Between a slewing bearing's toothed outer ring and a removable load plate, this part carries 600 kg and up to 280 N m of turning torque. The toothed ring offers eight M8 threads, 20 mm deep, on a 345 mm circle; beside it, 217.5 mm from the centre, the drive pinion's screw stands 9 mm above the ring's top face and must pass under the plate. The plate is to be fixed and located from above, and comes off at each service. A proximity switch on the fixed side, 118 mm from the centre, needs something metallic to see once a turn, and a camera looks up through the middle.

The height comes from the pinion's screw: 12 mm of thickness carries the plate over it with 3 mm to spare. At that thickness 6061-T6 is strong enough, since the bearing supports it all round, and it is light. It is cut from flat plate.

The ring is 370 mm outside and 296 mm inside. Eight countersunk M8 screws hold it to the bearing and leave the top flat. Six M6 threads for the plate share the 345 mm circle, as do two 8 mm bores for pressed dowels. The dowels place the plate again after each service. The closest holes are 22.6 mm apart, so the 18 mm countersinks do not meet the threads.

A 26 mm wide tongue reaches inward and holds an M6 screw at 118 mm radius; its head is what the switch sees. The tongue ends 105 mm from the centre, well outside the camera's view.

CAD program (OpenSCAD, mm):

```openscad
// Adapter ring.

$fn = 96;
eps = 0.01;

CLEAR = 9;         // M8 clearance hole
SUNK_HEAD = 2.24;  // ISO 10642 head, in screw diameters
LEAD_IN = 0.5;
BOLT_CIRCLE = 345;
DOWEL_D = 8;
ADAPTER_D = 370;
ADAPTER_BORE = 296;
ADAPTER_T = 12;
ZERO_R = 118;

module on_circle(d, count, start = 0) {
    for (k = [0 : count - 1])
        rotate([0, 0, start + 360 * k / count])
            translate([d / 2, 0, 0])
                children();
}

// A reamed or bored hole from z = 0 up to depth, with a lead-in at its top.
module fitted_bore(d, depth) {
    rotate_extrude()
        polygon([
            [0, -eps],
            [d / 2, -eps],
            [d / 2, depth - LEAD_IN],
            [d / 2 + LEAD_IN + eps, depth + eps],
            [0, depth + eps]
        ]);
}

// A through hole with a 90 degree countersink of radius sink_r at z = depth.
module countersunk_hole(r, sink_r, depth) {
    rotate_extrude()
        polygon([
            [0, -eps],
            [r, -eps],
            [r, depth - (sink_r - r)],
            [sink_r + eps, depth + eps],
            [0, depth + eps]
        ]);
}

module hole(d) {
    translate([0, 0, -eps])
        cylinder(d = d, h = ADAPTER_T + 2 * eps);
}

module plan() {
    // The tongue runs into the bore with 8 mm fillets.
    offset(r = -8) offset(delta = 8) {
        difference() {
            circle(d = ADAPTER_D, $fn = 360);
            circle(d = ADAPTER_BORE, $fn = 360);
        }
        hull()
            for (y = [ZERO_R, ADAPTER_BORE / 2 + 8])
                translate([0, y])
                    circle(d = 26);
    }
}

difference() {
    linear_extrude(height = ADAPTER_T)
        plan();

    on_circle(BOLT_CIRCLE, 8, 22.5)
        countersunk_hole(CLEAR / 2, SUNK_HEAD * 4, ADAPTER_T);

    on_circle(BOLT_CIRCLE, 6)
        hole(6);
    translate([0, ZERO_R, 0])
        hole(6);

    on_circle(BOLT_CIRCLE, 2, 90)
        fitted_bore(DOWEL_D, ADAPTER_T);
}
```
